The last stretch of a robot's forearm is covered by two half skins that meet on its middle plane, and this is the half through which a moving rod comes out. All positions are behind the wrist axis: the cover ends at 31 mm, and meets the next skin along a slanting edge from 163 mm at the back to 72 mm at the front. Inside is an 18 mm wide beam with an M2.5 thread in its side at 57 mm; a 7 x 16 mm socket sits in the back at 70 mm, half in each skin; and the rod, 4 mm thick, lies 18.8 to 22.8 mm in front of the arm's axis and swings sideways out through the skin from 53 mm onward. The 5 mm pin through the rod's wrist end reaches 24.25 mm in front of the arm's axis, and dips into the cover's end when the hand swings sideways toward this half. Yearly need: 500, for indoor use with hands nearby.

The rod decides this half. It needs a way out that stays open to the wrist end, so I cut a notch 7 mm wide from 53 mm behind the wrist to the rim. That leaves 0.9 mm at the back of the rod and 2.1 mm at its front. The front has more because the pin at the rod's end stands 1.45 mm further forward: a notch 6.4 mm wide would do for the rod, but the pin would pass its front edge with only about 0.1 mm to spare, and could rub. With the extra 0.6 mm all on the front, the pin has about 0.5 mm. The notch widens outward by 1 degree a side and so leaves the mould with the rest.

The half is moulded in PC-ABS with a 2 mm wall and painted. It pulls straight off the middle plane, with 1.5 degrees of draft outside. Half of the socket's opening, 7.1 mm long at its top and 8.05 mm high, is cut into the rim, where it needs no slide in the tool.

A single M2.5 screw draws a boss down onto the beam's side, with its head sunk in the skin. A rib hugs the beam 81 mm behind the wrist. Far back, where the slanting edge leaves only a narrow tail, a post takes a 4 mm dowel that ties the two halves together.

The model, in CadQuery:

```python
"""Forearm cuff drive side. X runs along the arm toward the hand, with the wrist axis at x = 270; Y points to the front from the arm's axis, and Z out from the middle plane."""

import math
import cadquery as cq

TIGHT = 0.02
DOWEL = 4
DOWEL_LENGTH = 10
TONGUE_Y = 11
BEAM_HALF = 9
BEAM_UNDER = -6
PRONG_X = 191
OUTLET_X = 200
OUTLET = (7, 16)
WALL = 2
DRAFT = 1.5
END_DRAFT = 0.6
RIB = 1.5
RIB_ROOT = 0.5
SEAM = 0.2
SHUT_OFF = 3  # draft of the inside at the rim, and of the windows' edges: the mould's halves shut on each other there
GATE_STAGGER = 4
GATE_RELIEF = (4, 0.4)
CUFF_GATE = (180, -1)
FACET = 0.5
FOREARM_ROWS = [(96, -33.7, 34.2, 35.1, 3.7), (120, -35.3, 35.2, 33.8, 4.5), (140, -35.5, 35.3, 32.6, 5), (165, -34.5, 34.3, 30.6, 5),
                (196, -32, 32, 28.2, 4.5), (220, -29.5, 29.8, 26.1, 4.2), (243, -27, 27.3, 24.2, 4.2)]
CUFF_END = 239
CUFF_EDGE = [(107, -45), (107, -33.5, 14), (181, 8, 40), (198, 27, 14), (198, 45)]
CUFF_SCREW = (213, 0)
CUFF_POSTS = [(165, -27)]
NOTCH_X, NOTCH_Y, NOTCH = 217, 21.4, 7  # wider at the rod's front, for the pin through its end
Y, Z = cq.Vector(0, 1, 0), cq.Vector(0, 0, 1)
TOP, BELOW, BOSS_R, WELL_R, WELL = 50, -3, 3.9, 2.5, 2.9


def slope(angle):
    return math.tan(math.radians(angle))


def revolved(x, y, points):
    """A lathe outline of (r, z), turned about the upright axis at x, y."""
    return cq.Workplane("XZ", origin=(x, y, 0)).polyline(points).close().revolve(360, (0, 0, 0), (0, 1, 0))


def arch_points(x, y0, y1, high, n, floor, lean, flare=0):
    """An arch across X from the floor up to high. n: 2 an ellipse, 6 nearly square. flare adds to the lean at its feet."""
    y, half, rise = (y0 + y1) / 2, (y1 - y0) / 2, high - floor
    points = []
    for k in range(401):
        t = k * math.pi / 400
        up = math.sin(t) ** (2 / n) if 0 < k < 400 else 0
        across = (half - lean * rise * up + flare * rise * max(0.5 - up, 0) ** 2) * math.copysign(abs(math.cos(t)) ** (2 / n), math.cos(t))
        points.append(cq.Vector(x, y + across, floor + rise * up))
    return points


def fair_curve(fine, spans):
    """A spline of even spans along closely set points."""
    run = [0]
    for a, b in zip(fine, fine[1:]):
        run.append(run[-1] + (b - a).Length)
    points = [fine[0]]
    for k in range(1, spans):
        s = run[-1] * k / spans
        i = sum(r <= s for r in run) - 1
        points.append(fine[i] + (fine[i + 1] - fine[i]) * ((s - run[i]) / (run[i + 1] - run[i])))
    points.append(fine[-1])
    ways = [(b - a).normalized() * (run[-1] / spans) for a, b in (fine[:2], fine[-2:])]
    return cq.Edge.makeSpline(points, tangents=ways, parameters=[float(k) for k in range(spans + 1)], scale=False)


def half_section(fine, spans=12, facet=0):
    """An arch, closed along its floor; with facet, its two shoulders are cut flat so deep."""
    arcs = [fine]
    for way in (Z + Y, Z - Y) if facet else ():
        rest = arcs.pop()
        rise = [p.dot(way.normalized()) for p in rest]
        level = max(rise) - facet
        first, *_, last = (k for k, h in enumerate(rise) if h > level)
        start, end = (rest[a] + (rest[b] - rest[a]) * ((level - rise[a]) / (rise[b] - rise[a])) for a, b in ((first - 1, first), (last, last + 1)))
        arcs += [rest[:first - 1] + [start], [end] + rest[last + 2:]]
    return cq.Wire.assembleEdges([edge for arc, after in zip(arcs, arcs[1:] + arcs[:1])
                                  for edge in (fair_curve(arc, spans // len(arcs)), cq.Edge.makeLine(arc[-1], after[0]))])


def even(rows, step=9):
    """Rows at even steps, on curves that pass through the given ones and never overshoot them."""
    rates = [[(v - u) / (b[0] - a[0]) for u, v in zip(a, b)] for a, b in zip(rows, rows[1:])]
    slopes = [rates[0], *([2 * p * q / (p + q) if p * q > 0 else 0 for p, q in zip(a, b)] for a, b in zip(rates, rates[1:])), rates[-1]]
    count, out = round((rows[-1][0] - rows[0][0]) / step), []
    for i in range(count + 1):
        x = rows[0][0] + (rows[-1][0] - rows[0][0]) * i / count
        k = min(sum(r[0] <= x for r in rows), len(rows) - 1) - 1
        h = rows[k + 1][0] - rows[k][0]
        t = (x - rows[k][0]) / h
        out.append([(1 + 2 * t) * (1 - t) ** 2 * a + t * (1 - t) ** 2 * h * p + t * t * (3 - 2 * t) * b + t * t * (t - 1) * h * q
                    for a, b, p, q in zip(rows[k], rows[k + 1], slopes[k], slopes[k + 1])])
    return out


def half_body(rows, wall=0, facet=0):
    """The +Z half of a limb, drafted from its parting plane and reaching a little under it; with wall, the room inside."""
    flare = slope(SHUT_OFF - DRAFT) * wall / WALL
    sections = [half_section(arch_points(x, back + wall, front - wall, half - wall, n, -1 - wall / 2, slope(DRAFT), flare=flare), facet=facet)
                for x, back, front, half, n in even(rows)]
    return cq.Workplane(obj=cq.Solid.makeLoft(sections))


def skin_height(rows, x, y):
    """How far the skin stands from the parting plane at x, y."""
    _, back, front, half, n = min(even(rows, 1), key=lambda row: abs(row[0] - x))
    return half * (1 - abs((2 * y - back - front) / (front - back)) ** n) ** (1 / n)


def screw_seat(rows, x, y):
    return round(skin_height(rows, x, y) - WELL, 1)


def screw_boss(rows, x, y, foot):
    """A boss that stands on the frame at foot, and the well and hole of its screw."""
    seat = screw_seat(rows, x, y)
    boss = revolved(x, y, [(0, foot), (2.8, foot), (3.1, seat - 2.5), (BOSS_R, seat - 1.6), (BOSS_R + 0.2, TOP), (0, TOP)])
    well = revolved(x, y, [(0, foot - 0.5), (1.4, foot - 0.5), (1.6, seat), (WELL_R, seat), (WELL_R + 0.3, TOP + 1), (0, TOP + 1)])
    return boss, well


def rib(x, y0, y1, cutout, thick=RIB):
    """A cross rib that hugs the frame and leaves a cable way along the parting plane."""
    blade = (
        cq.Workplane("XZ", origin=(0, y1, 0))
        .polyline([(x - thick / 2 + 0.2, 3), (x + thick / 2 - 0.2, 3), (x + thick / 2 + 0.25, TOP), (x - thick / 2 - 0.25, TOP)])
        .close()
        .extrude(y1 - y0)
    )
    return blade.cut(cq.Workplane("YZ", origin=(x - 2, 0, 0)).polyline(cutout).close().extrude(4))


def stepped_gate(y0, y1, high, step, wide=27):
    """Hugs a frame from y0 to y1 above the height step, and stays wide under it."""
    return [(-wide - 1, BELOW), (wide + 1, BELOW), (wide, step), (y1 + 0.35, step), (y1 + 0.2, high + 0.2), (y0 - 0.2, high + 0.2), (y0 - 0.35, step), (-wide, step)]


def seam_post(x, y):
    """A post from the skin down to the parting plane, cored up to the wall; it grips a dowel."""
    grip = DOWEL / 2 - TIGHT
    return revolved(x, y, [(grip, SEAM / 2), (3, SEAM / 2), (3.5, TOP), (grip - 0.45, TOP), (grip, DOWEL_LENGTH / 2 + 0.5)])


def opening(x, y, length, width, top):
    """A window that has the given size at the height top, and widens down through the parting plane."""
    foot = BELOW - 3
    spread = 2 * (top - foot) * slope(SHUT_OFF)
    return cq.Workplane("XY", origin=(x, y, foot)).rect(length + spread, width + spread).extrude(top - foot, taper=SHUT_OFF)


def gate_relief(x):
    """A shallow step in the rim, opposite the other half's gate."""
    half, top = GATE_RELIEF[0] / 2, SEAM / 2 + GATE_RELIEF[1]
    return (
        cq.Workplane("XZ")
        .polyline([(x - half - 1, BELOW), (x + half + 1, BELOW), (x + half, top), (x - half, top)])
        .close()
        .extrude(60)
    )


# keep: the outline that the half covers
corners = [c[:2] for c in CUFF_EDGE[::-1]] + [(CUFF_END, -45), (CUFF_END, 45)]
keep = cq.Sketch().polygon(corners + corners[:1])
for u, v, r in (c for c in CUFF_EDGE if len(c) == 3):
    keep = keep.reset().vertices(cq.NearestToPointSelector((u, v, 0))).fillet(r)
keep = keep.reset()

notch = (
    cq.Workplane("XY", origin=((NOTCH_X + NOTCH / 2 + CUFF_END + 2) / 2, NOTCH_Y, 12))
    .slot2D(CUFF_END + 2 - NOTCH_X + NOTCH / 2, NOTCH)
    .extrude(TOP - 12, taper=-1)
)
outer = (
    half_body(FOREARM_ROWS, 0, FACET)
    .intersect(cq.Workplane("XY", origin=(0, 0, BELOW - 1)).placeSketch(keep).extrude(TOP - BELOW + 1, taper=END_DRAFT))
    .cut(notch)
)

# the room inside, with the rib's root rounded where it meets the skin
rib_x = PRONG_X - 2
hug = rib(rib_x, -50, TONGUE_Y + 3, stepped_gate(BEAM_UNDER, TONGUE_Y, BEAM_HALF, BEAM_HALF - 4, 16))
room = (
    half_body(FOREARM_ROWS, WALL)
    .cut(hug, clean=False)
    .edges()
    .filter(lambda e: e.geomType() != "LINE" and abs(e.Center().x - rib_x) < 1.5)
    .fillet(RIB_ROOT)
)

port = opening(OUTLET_X, -32.5, OUTLET[0] + 0.1, 25, OUTLET[1] / 2 + 0.05)
under = cq.Workplane("XY", origin=(100, 0, -10)).rect(400, 140).extrude(10 + SEAM / 2)

half = outer.cut(room).cut(port).cut(under).cut(gate_relief(CUFF_GATE[0] - GATE_STAGGER))

# bosses and posts reach halfway into the skin
half_way = half_body(FOREARM_ROWS, WALL / 2)
boss, well = screw_boss(FOREARM_ROWS, *CUFF_SCREW, BEAM_HALF)
for feature in (boss, *(seam_post(*xy) for xy in CUFF_POSTS)):
    half = half.union(feature.intersect(half_way))

result = half.cut(well)
```
